The control cabinet of a palletizer, about 130 kg, stands on a low welded frame, and this part is its front or rear rail. It joins two 60 mm square legs whose facing sides are 1,304 mm apart, with its top level with theirs at 235 mm above the floor, and the cabinet is fastened down on it by three M6 screws, at the middle and 550 mm to each side. Operators lean on the cabinet and the floor gets wet; we need 400 a year.

Weight hardly matters here: half of 130 kg spread over 1,304 mm stresses the chosen tube by only about 5 MPa. What matters is that the frame doesn't rock when someone leans on the cabinet.

I use a 50 × 100 × 3 tube in S235, standing on edge and sawn square to 1,304 mm. Its height gives a 100 mm joint on each short leg, so the frame is stiff without diagonals and 135 mm stays free below for cables and cleaning. The 50 mm width is a firm seat for the cabinet's thin floor.

Three 9 mm holes in the top take M6 blind rivet nuts. A 3 mm wall is too thin to tap for M6, and the closed tube leaves no way to hold a nut.

CAD program (FreeCAD, mm):

```python
"""Stand rail. x runs along it; the origin is at the middle of the tube, 185 above the floor, so its top is at z = 50."""

import FreeCAD as App
import Part
from FreeCAD import Vector

Z = Vector(0, 0, 1)
RIVET_NUT = {5: (7, 12), 6: (9, 14), 8: (11, 16)}
SQUARE_60 = (60, 60, 2)
STAND_TUBE = (50, 100, 3)
CONSOLE_W = 1424
STAND_X = CONSOLE_W / 2 - 30
FLOOR_SCREWS = (-550, 0, 550)


def drill(shape, d, points, way, depth):
    return shape.cut([Part.makeCylinder(d / 2, depth, p, way) for p in points])


def rounded_bar(length, w, h, r):
    """A bar along x, centred on the origin, with its long edges rounded."""
    bar = Part.makeBox(length, w, h, Vector(-length / 2, -w / 2, -h / 2))
    long_edges = [e for e in bar.Edges if abs(e.Length - length) < 1e-6]
    return bar.makeFillet(r, long_edges)


def box_section(size, length):
    w, h, wall = size
    outer = rounded_bar(length, w, h, 2 * wall)
    inner = rounded_bar(length, w - 2 * wall, h - 2 * wall, wall)
    return outer.cut(inner)


rail = box_section(STAND_TUBE, 2 * (STAND_X - SQUARE_60[0] / 2))
rail = drill(rail, RIVET_NUT[6][0], [Vector(x, 0, STAND_TUBE[1] / 2) for x in FLOOR_SCREWS], -Z, STAND_TUBE[2])

result = rail
Part.show(result)
```
